Please design the lower plate of a quadcopter's body. Datum: body centre, nose toward -x.

- Four arm roots, 76 wide, stand on it, centred 185 out on the diagonals. Each has four M6 bolts on a 58 square in line with the arm, and two pressed 6 mm coiled spring pins on the square's midline, 29 either side of the arm's line.
- Hood rim, outside: corners (244, 80), (130, 194), (112, 194), (86, 174), mirrored in both axes; wall 2, with a foam seal inside it. Hood screws M4 at (±230.7, 0) and (-15, ±160.7).
- M4 also at (±112, 0); at ±46 and ±72 along the lines y = ±140 and x = -140; and at (195 ± 16, ±51.5), round a cable frame whose leads need 46 × 86.
- M3 standoffs: 54 out at ±78°, ±168° and ±258°, and at (56, ±14).
- M8 antennas at (-190, 0) and (190, -80).

Full lift pulls 8.6 kN outward at each root. It works outdoors, and a barometer inside must breathe. We build 100 a year.

The pull at the roots decides the alloy. If the two pins of a root took all 8.6 kN, their holes in a 2.5 mm plate would bear 8,600 / (2 × 6 × 2.5) = 287 MPa. 6061 yields at about 275 MPa, so the plate is 7075-T6. Between the bolt holes, over the root's width alone, the stress is 8,600 / (62.8 × 2.5) = 55 MPa.

A flat plate needs no tool: it is laser-cut, the pin holes are drilled in a jig, and it is anodised. The outline follows the hood's rim 5.1 mm further in, which leaves room for the foam seal, and its corners are rounded to 4.

Bolts and screws get clearance holes: 6.6 for M6, 4.5 for M4, 3.4 for M3. The pin holes are 6.0, so that the pins grip. The cable window is 46 × 86 with 5 mm corners. A 6 mm hole in the middle lets the barometer breathe; a membrane vent 14 across, glued over it inside, keeps water out.

The part in FreeCAD (millimetres):

```python
"""Floor plate."""

import math
import FreeCAD as App
import Part
from FreeCAD import Vector


def sin(a):
    return math.sin(math.radians(a))


def cos(a):
    return math.cos(math.radians(a))


def tan(a):
    return math.tan(math.radians(a))


ARM_Z, ARM_ANGLES = 758, (45, 135, 225, 315)
ROOT_R = 185
CLEAR = {2.5: 2.9, 3: 3.4, 4: 4.5, 5: 5.5, 6: 6.6, 8: 8.4}  # clearance holes
HOOD_Z = 729
HOOD_DRAFT = 3
HOOD_WALL = 2
HOOD_PLAN = [(244, 80), (130, 194), (112, 194), (86, 174)]  # one quarter of the rim
BLOCK_HOLE = 11
BLOCK_SHIFT = 15  # the blocks in the hood's sides, which take its screws, stand toward the nose, so that the hood goes on one way only
BLOCK_AT = [(0, HOOD_PLAN[0][0], 0), (90, HOOD_PLAN[3][1], BLOCK_SHIFT), (180, HOOD_PLAN[0][0], 0), (270, HOOD_PLAN[3][1], -BLOCK_SHIFT)]
VENT_HOLE = 6
PLATE_T = 2.5
ROOT_H = 48
FLOOR_Z = ARM_Z - ROOT_H / 2
FLOOR_INSET = 5.1
BOLT_PITCH = 58
ROOT_DOWEL_D = 6
POSTS = [(-112, 0), (112, 0)]
WEB_AT = 140
WEB_ANGLES = (0, 90, 180)
WEB_SCREW_X = (-72, -46, 46, 72)
PLUS, MINUS = 1, -1  # each pole has a copper plate; their outlines mirror each other
BUS_EAR_R = 54
BUS_EARS = (78, 168, 258)
BUS_FOOT_X = 56
PACK_LEAD_Y = (14, -36)
ANTENNAS = [(-190, 0), (190, -80)]  # under the belly, before and behind the battery box that hangs there, so that the pilot has one in sight from every side
LEAD_X = 195
ENTRY_WINDOW = (46, 86)
ENTRY_SCREW = (16, 51.5)
ENTRY_SCREWS = [(LEAD_X + sx * ENTRY_SCREW[0], sy * ENTRY_SCREW[1]) for sx in (-1, 1) for sy in (-1, 1)]


def turned(x, y, a):
    """The point (x, y), turned by a about the origin."""
    return (x * cos(a) - y * sin(a), x * sin(a) + y * cos(a))


def round_corners(shape, radius):
    """Fillet the upright edges of a plate."""
    return shape.makeFillet(radius, [e for e in shape.Edges if e.BoundBox.ZLength > PLATE_T / 2])


def plan(inset):
    """The rim of the hood, drawn in by inset."""
    half = HOOD_PLAN + [(-x, y) for x, y in HOOD_PLAN[::-1]]
    points = [Vector(x, y, 0) for x, y in half + [(x, -y) for x, y in half[::-1]]]
    face = Part.Face(Part.makePolygon(points + points[:1]))
    if inset:
        face = face.makeOffset2D(-inset, join=2)
    return face


def block_places():
    skirt = HOOD_WALL + (FLOOR_Z - HOOD_Z) * tan(HOOD_DRAFT)
    return [turned(rim - skirt - BLOCK_HOLE, shift, angle) for angle, rim, shift in BLOCK_AT]


def outline(inset):
    return round_corners(plan(inset).extrude(Vector(0, 0, PLATE_T)), 4)


ROOT_BOLTS = [(x, y) for x in (-BOLT_PITCH / 2, BOLT_PITCH / 2) for y in (-BOLT_PITCH / 2, BOLT_PITCH / 2)]
ROOT_DOWELS = [(0, -BOLT_PITCH / 2), (0, BOLT_PITCH / 2)]
PLATE_BOLTS = [turned(ROOT_R + x, y, a) for a in ARM_ANGLES for x, y in ROOT_BOLTS]
PLATE_DOWELS = [turned(ROOT_R + x, y, a) for a in ARM_ANGLES for x, y in ROOT_DOWELS]
WEB_SCREWS = [turned(x, WEB_AT, angle) for angle in WEB_ANGLES for x in WEB_SCREW_X]
BUS_FEET = {pole: [(BUS_EAR_R * cos(a), pole * BUS_EAR_R * sin(a)) for a in BUS_EARS] + [(BUS_FOOT_X, pole * PACK_LEAD_Y[0])] for pole in (PLUS, MINUS)}


def plate_holes(screws, standoffs, *others):
    """The holes of the roots, of M4 and M3 screws, and others as (places, diameter)."""
    holes = []
    for places, d in ((PLATE_BOLTS, CLEAR[6]), (PLATE_DOWELS, ROOT_DOWEL_D), (screws, CLEAR[4]), (standoffs, CLEAR[3]), *others):
        for x, y in places:
            holes.append(Part.makeCylinder(d / 2, PLATE_T + 2, Vector(x, y, -1)))
    return holes


holes = plate_holes(
    POSTS + WEB_SCREWS + ENTRY_SCREWS + block_places(),
    BUS_FEET[PLUS] + BUS_FEET[MINUS],
    (ANTENNAS, CLEAR[8]),
    ([(0, 0)], VENT_HOLE),
)
window = Part.makeBox(*ENTRY_WINDOW, PLATE_T + 2, Vector(LEAD_X - ENTRY_WINDOW[0] / 2, -ENTRY_WINDOW[1] / 2, -1))
plate = outline(FLOOR_INSET).cut(holes + [round_corners(window, 5)])

result = plate
Part.show(result)
```
